Job: a rear leg of a drone's welded landing frame, from skid foot to centre frame. It also serves at the diagonally opposite corner, so we need 80 a year.

Coordinates start on the floor under the aircraft's centre: x outward, y back, z up. The leg's axis runs from (338, 350, 42) to (208, 228, 711). Below it meets a level foot, 40 by 50 on top. Above it meets a level plate. At z = 478 bars 25 mm square join it: two along x, on its inner and outer faces, and one along y. The bars along x are cut with a single mitre, so those two faces must run parallel to y.

In a 3 g landing at 150 kg the foot pushes up with 1.1 kN. The skid under it touches the ground at y = 442, and the leg may have to carry that overhang too. Expect wet ground, grit and knocks. The foot already has a drain hole.

A leaning leg is loaded in bending both ways at once, and three bars are welded to its faces. Square tube suits both: 30 × 30 × 3 in 6061-T6, sawn from stock.

From the foot to the bars the axis moves 85 mm in x and 80 in y. The corner of the section sees 1.1 kN × (85 + 80) × 15 / 39,900 = 68 MPa. If the leg carries the skid's whole overhang of 92 mm as well, that becomes 106 MPa. Welded 6061 yields at about 110, so this worst case is at the limit and must be tested.

The axis is 692 mm long. Both ends are cut level, at about 11° and 10° from square in the tube's two directions, so foot and plate meet it without a gap. The tube is turned so that its inner and outer faces run parallel to y, as the bars' mitres need.

It has no holes: weld gas and water leave through the foot. Powder coating follows after welding.

CAD program (build123d, mm):

```python
"""Leg B, drawn along its own z. Its origin is the lower end of the axis, (338, 350, 42) in the aircraft; leg_plane(1) sets it in place there."""

import math
from build123d import *

LEG_TOP, LEG_FOOT = Vector(208, 228, 711), Vector(338, 350, 42)
LEG_W = 30
HEAVY_WALL = 3
LEG = LEG_TOP - LEG_FOOT
SIDE_LEAN = math.atan2(-LEG.X, LEG.Z)


def leg_plane(fore):
    """The own axes of a leg on the +x side: fore is -1 in front and 1 behind."""
    return Plane((LEG_FOOT.X, fore * LEG_FOOT.Y, LEG_FOOT.Z), x_dir=(math.cos(SIDE_LEAN), 0, math.sin(SIDE_LEAN)), z_dir=(LEG.X, fore * LEG.Y, LEG.Z))


def leg_cut(fore):
    plane = leg_plane(fore)
    return math.atan(-plane.x_dir.Z / plane.z_dir.Z), math.atan(-plane.y_dir.Z / plane.z_dir.Z)


width = LEG_W
wall = HEAVY_WALL
start = 0
end = LEG.length
cuts = [leg_cut(1)] * 2

with BuildPart() as tube:
    with BuildSketch(Plane.XY.offset(start - width)):
        Rectangle(width, width)
        Rectangle(width - 2 * wall, width - 2 * wall, mode=Mode.SUBTRACT)
    extrude(amount=end - start + 2 * width)
    for z, (mitre, bevel), keep in zip((start, end), cuts, (Keep.TOP, Keep.BOTTOM)):
        split(bisect_by=Plane((0, 0, z), z_dir=(-math.tan(mitre), -math.tan(bevel), 1)), keep=keep)

result = tube.part
```
